- If the belt that holds a robot's lower arm stage breaks, the stage falls until a urethane pad at its top lands on a fixed block. This part holds the pad to the stage.
- Datum: the stage's front face. The stage is 40 mm deep and 42 mm wide; its top end has three M4 threads, 16 mm behind the datum, at the middle and 12 mm to each side.
- The pad, 18 × 32 × 20 mm with an M6 insert, hangs with its centre 32 mm behind the datum.
- Another stage slides past 44 mm behind the datum.
- Load: 10.2 kg after a fall of up to 458 mm, once.
- 400 a year.

A flat plate across the stage's end does the whole job. It is 41 × 40 × 6 mm: it covers the pad's full 18 mm depth, stays 3 mm clear of the passing stage, and keeps 1 mm inside the stage's sides.

The pad pushes upward 16 mm behind the screw row, so the plate bends there. A full fall brings 10.2 × 9.81 × 0.458 = 46 J. If the pad gives 10 mm, that means on average some 4.6 kN and 74 N m, more than the drilled section carries without yielding. I accept a bent plate after such a fall, and choose mild steel because it bends before it breaks. A drop test must confirm that it holds.

The plate is sawn from flat bar, drilled in a jig and zinc plated.

The part in CadQuery (millimetres):

```python
"""Catch plate.

The stage's front face, the datum, is at x = 71, and smaller x lies behind it. The stage's top end is at z = 0.
"""

import cadquery as cq

CLEARANCE = {3: 3.4, 4: 4.5, 5: 5.5, 6: 6.6, 8: 9, 10: 11, 12: 13.5}
GUIDE_15_BLOCK_H = 24
STAGE_X = 27
SLIDE_WEB = (STAGE_X + GUIDE_15_BLOCK_H, STAGE_X + GUIDE_15_BLOCK_H + 8)
SLIDE_X = (31, 71)
SLIDE_W = 21
SLIDE_SCREW_X = sum(SLIDE_WEB) / 2
BUFFER, BUFFER_X, CATCH_PLATE_T, CATCH_SCREWS = (18, 32, 20), 39, 6, (-12, 0, 12)


def make_catch_plate():
    back = BUFFER_X - BUFFER[0] / 2
    return (
        cq.Workplane("XY", origin=(back, 0, 0))
        .box(SLIDE_X[1] - back, 2 * (SLIDE_W - 1), CATCH_PLATE_T, centered=(False, True, False))
        .faces(">Z")
        .workplane(origin=(0, 0, 0))
        .pushPoints([(BUFFER_X, 0)])
        .hole(CLEARANCE[6])
        .pushPoints([(SLIDE_SCREW_X, y) for y in CATCH_SCREWS])
        .hole(CLEARANCE[4])
    )


result = make_catch_plate()
```
